- Closes the right side of a sealed control box and carries its sockets. 300 a year.
- Datum: X forward along the machine, Z up from the ground, in mm.
- Box: a folded channel of 1.5 mm 5052. Inner faces at x −135.5 and 36.5, floor at z 26.5, inside bends of 2. The lid's seal presses on the side's top edge at z 93.
- Outside, the lid's rim hangs down to z 86.5.
- Inside, posts stand close behind the wall; the sockets' backs must stay between x −121 and 22.
- Four signal sockets: thread M10, flange 15, back 8 across, nut 13 across flats.
- Two motor sockets: thread M20, flange 25, back 18, nut 24, plug 24 across.
- Flanges seal on the wall's inside. Plugs are turned by hand.
- The box must keep out water jets.

The side is welded to the channel, so it is cut from the same 1.5 mm 5052 sheet. It is a flat blank, 172 × 66.5 mm, that stands between the channel's end walls. Its lower corners are rounded to 2 mm to follow the bends, which leaves no gap for the weld to bridge.

All six holes lie at z 70. The motor sockets' nuts then reach z 84 at most and stay 2.5 mm under the lid's rim.

Along the wall, hands and nuts set the spacing. Signal sockets stand 20 mm apart, which leaves 5 mm between the corners of their nuts. The motor sockets stand 32 mm apart, with 8 mm between plugs. The end holes, at x −112 and 10, keep the sockets' backs at least 3 mm from the posts.

The holes are 0.2 mm over the threads, so each flange has a nearly full ring of flat sheet to seal on.

CAD program (CadQuery, mm):

```python
"""Box right."""

import cadquery as cq

THIN_R = 2
LIGHT = 1.5  # sheet of the control box
SHEET = 3
TUB_Z = 22
FLOOR = TUB_Z + SHEET
FOAM_GAP = 3.5
MOTOR = 20  # panel thread
SIGNAL = 10
BOX_X = (-137, 38)
BOX_POST = 70
BOX_FLOOR = FLOOR + LIGHT
BOX_TOP = BOX_FLOOR + BOX_POST
BOX_EDGE = BOX_TOP - FOAM_GAP
BOX_SOCKET_Z = 70
BOX_SOCKETS = {"stop": (SIGNAL, -112), "rear right sensor": (SIGNAL, -92), "button": (SIGNAL, -72), "front right sensor": (SIGNAL, -52),  # connector, x
               "brush motor": (MOTOR, -22), "right motor": (MOTOR, 10)}


def socket_hole(connector):
    return connector + 0.2


def make_box_right():
    """A side of the control box on y = 0 to 1.5, with the holes of its sockets."""
    x0, x1 = BOX_X[0] + LIGHT, BOX_X[1] - LIGHT
    wall = (
        cq.Workplane("XY")
        .box(x1 - x0, LIGHT, BOX_EDGE - BOX_FLOOR, centered=False)
        .translate((x0, 0, BOX_FLOOR))
        .edges("|Y and <Z")
        .fillet(THIN_R)
    )
    for connector, x in BOX_SOCKETS.values():
        wall = wall.cut(
            cq.Workplane("XZ").center(x, BOX_SOCKET_Z).circle(socket_hole(connector) / 2).extrude(-LIGHT)
        )
    return wall


result = make_box_right()
```
